- Closes a drone's body between two neighbouring arms, centres both arms' fairings and holds the canopy's edge. 200 a year.
- Datum: middle of the wall's outer face, halfway between two plates whose inner faces are 52 mm apart.
- Plates: 2 mm thick, with 4.5 mm locating holes 6 mm inside the face, 40 mm to each side.
- The face ends 51 mm to each side. There the body turns by 18.7° toward one arm and 41.3° toward the other; those arms' axes lie 48 and 51.6 mm beyond the corners.
- An opening of 64 mm, centred on each arm, must stay free.
- Fairing collars: 72.4 x 56.4 mm inside, with corners of 4.2 mm radius, standing 0.2 mm off the body.
- Canopy: 1.8 mm skirt, its outer face flush with the wall's at the top plate's upper side and leaning in by 4° from there, with a 2.9 mm tapping screw 33 mm up. The top plate has a notch 14.6 mm wide there, reaching 9 mm inward.
- Behind the wall stands a round post, 50 mm across, its axis 34.7 mm inside the outer face and in line with the canopy's screw.
- Loads: wind and handling only.

Two fairings leave this wall in directions 60° apart, and the canopy's screw enters from a third. A mould would need slides for each, which 200 a year don't repay. Printed in PA12 powder, the shape costs nothing extra.

The skin is 2.5 mm thick, 52 mm high, and follows the body round both corners up to the arms' openings. Raised lips, 6 mm deep, enter the fairing collars with about 0.4 mm of play on each side and taper at the tip, so that an arm finds its place as it slides in.

Two 4 mm pegs pass through both plates. They stand on 8.4 mm pillars inside the wall, and need no screws because the plates trap the wall.

For the canopy, a 14 mm wide ear rises through the top plate's notch. Its outer face leans with the skirt by 4°. It is about 7 mm thick, which leaves 0.9 mm to the post behind, and has a 2.3 mm pilot hole.

The part in build123d (millimetres):

```python
"""Side wall A. The origin is the body's centre, midway between the plates, with z up.
The brief's datum lies at (159.6, 96.5, 0); from there the wall faces outward at 18.7° from x toward y."""

from functools import cache
from math import atan2, cos, degrees, radians, sin, tan
from build123d import *

ARMS = 6
PILOT = 2.3
NOSE_Y, NOSE_HALF, ARM_FACE, SIDE_X, SIDE_HALF = 200, 48, 110, 176, 48
BAY_HALF, PLATE_T, WALL_T = 26, 2, 2.5
PEG_D, PEG_IN, EAR_W, EAR_T, EAR_SCREW_Z = 4, 6, 14, 7, 33
CANOPY_EARS = (0, 2, 3, 5)  # the side walls, which the canopy is screwed to
FAIRING_COLLAR = (76, 60, 6)
FAIRING_WALL = 1.8
ARM_OPENING, LIP_L, LIP_PLAY = 64.6, 6, 0.3  # a root clamp passes between the walls, whose lips centre the collar
CANOPY_WALL = 1.8
CANOPY_DRAFT = 4


def rod(a, b, d, mode=Mode.ADD, d_end=None):
    """A cylinder or a cone from a to b."""
    run = Vector(b) - Vector(a)
    plane = Plane(a, z_dir=run)
    add(Solid.make_cone(d / 2, d_end / 2, run.length, plane) if d_end else Solid.make_cylinder(d / 2, run.length, plane), mode=mode)


def bore(a, b, d, d_end=None):
    rod(a, b, d, Mode.SUBTRACT, d_end)


def outline(points, radii=0):
    """A closed outline as a face; radii rounds every corner, or each by its own radius."""
    radii = radii if isinstance(radii, (list, tuple)) else [radii] * len(points)
    face = Face(Wire.make_polygon([Vector(*p) for p in points]))
    for point, radius in zip(points, radii):
        if radius:
            face = face.fillet_2d(radius, [face.vertices().sort_by_distance(Vector(*point))[0]])
    return face if face.normal_at().Z > 0 else -face


def slab(face, plane, start, end, mode=Mode.ADD):
    """A flat face laid on a plane, and extruded between two offsets from it."""
    extrude(plane.offset(start) * face, amount=end - start, dir=plane.z_dir, mode=mode)


def polar(r, angle, across=0):
    a = radians(angle)
    return r * cos(a) - across * sin(a), r * sin(a) + across * cos(a)


def both(points):
    """An outline that is symmetric about its second axis, from its right half."""
    return points + [(-u, v) for u, v in reversed(points)]


def body_corners(inset=0):
    """The body's twelve corners, anticlockwise from the right arm, moved in by inset."""
    shoulder = (NOSE_HALF + ARM_FACE * cos(radians(30)), NOSE_Y - ARM_FACE * sin(radians(30)))
    half = both([(SIDE_X, SIDE_HALF), shoulder, (NOSE_HALF, NOSE_Y)])
    corners = [Vector(x, y) for x, y in half + [(-x, -y) for x, y in half]]
    inward = [(b - a).normalized().rotate(Axis.Z, 90) for a, b in zip(corners, corners[1:] + corners[:1])]
    moved = [p + (m + n) * (inset / (1 + m.dot(n))) for p, m, n in zip(corners, inward[-1:] + inward, inward)]
    return [(p.X, p.Y) for p in moved]


def wall_frame(k):
    """The middle of the body's face between arms k and k + 1, with x pointing outward."""
    (x0, y0), (x1, y1) = body_corners()[2 * k:2 * k + 2]
    return Pos((x0 + x1) / 2, (y0 + y1) / 2) * Rot(0, 0, degrees(atan2(y1 - y0, x1 - x0)) - 90)


def spot(place, *point):
    return tuple((place * Pos(*point)).position)


def pegs(k):
    return [spot(wall_frame(k), -PEG_IN, y, 0)[:2] for y in (-40, 40)]


def canopy_screw(k):
    """Where a screw bears on the canopy's skirt, z pointing out."""
    lean = (EAR_SCREW_Z - BAY_HALF - PLATE_T) * tan(radians(CANOPY_DRAFT))
    return wall_frame(k) * Pos(-lean, 0, EAR_SCREW_Z) * Rot(0, 90 - CANOPY_DRAFT, 0)


def arm_face(k):
    """How far from the middle the body's face stands at arm k."""
    return max(x * cos(radians(60 * k)) + y * sin(radians(60 * k)) for x, y in body_corners())


def rounded(w, h, corner, less=0):
    """A fairing's section, made smaller all round by less."""
    return outline(both([(w / 2 - less, less - h / 2), (w / 2 - less, h / 2 - less)]), corner - less)


def wall(k):
    """The wall between arms k and k + 1: a lip in each fairing's collar, pegs for the plates, and on the side walls an ear for the canopy."""
    frame, opening = wall_frame(k), ARM_OPENING / 2
    apex = polar(opening / sin(radians(30)), 60 * k + 30)
    reach = [apex, polar(300, 60 * k, opening), polar(300, 60 * k + 60, -opening)]
    upright, top = Plane(frame), BAY_HALF + PLATE_T
    side = Plane(frame.position, x_dir=upright.x_dir, z_dir=-upright.y_dir)
    slab(outline(body_corners(), 3), Plane.XY, -BAY_HALF, BAY_HALF)
    slab(outline(body_corners(WALL_T)), Plane.XY, -BAY_HALF, BAY_HALF, Mode.SUBTRACT)
    for arm in (k % ARMS, (k + 1) % ARMS):
        across, face = Plane(Rot(0, 0, 60 * arm) * Plane.YZ.location), arm_face(arm)
        slab(rounded(*FAIRING_COLLAR, FAIRING_WALL + LIP_PLAY + 0.1) & Face.make_rect(100, 2 * BAY_HALF), across, face - 1, face + 0.5)
        loft([across.offset(face + out) * rounded(*FAIRING_COLLAR, FAIRING_WALL + LIP_PLAY + less) for out, less in ((0.5, 0.1), (LIP_L - 2, 0.2), (LIP_L, 1))], ruled=True)
    slab(outline(reach), Plane.XY, -2 * BAY_HALF, 2 * BAY_HALF, Mode.INTERSECT)
    for x, y in pegs(k):
        rod((x, y, -BAY_HALF), (x, y, BAY_HALF), 8.4)
        rod((x, y, -top), (x, y, top), PEG_D)
    if k in CANOPY_EARS:
        back, lean = -CANOPY_WALL - EAR_T, 9 * tan(radians(CANOPY_DRAFT))
        ear = [(-1, 16), (-1, BAY_HALF), (-CANOPY_WALL, BAY_HALF), (-CANOPY_WALL, top), (-CANOPY_WALL - lean, top + 9), (back, top + 9), (back, 24)]
        slab(outline(ear), side, -EAR_W / 2, EAR_W / 2)
        bore(spot(canopy_screw(k), 0, 0, 0), spot(canopy_screw(k), 0, 0, -14), PILOT)


@cache
def make_side_wall(k):
    with BuildPart() as side:
        wall(k)
    return side.part


result = make_side_wall(0)
```
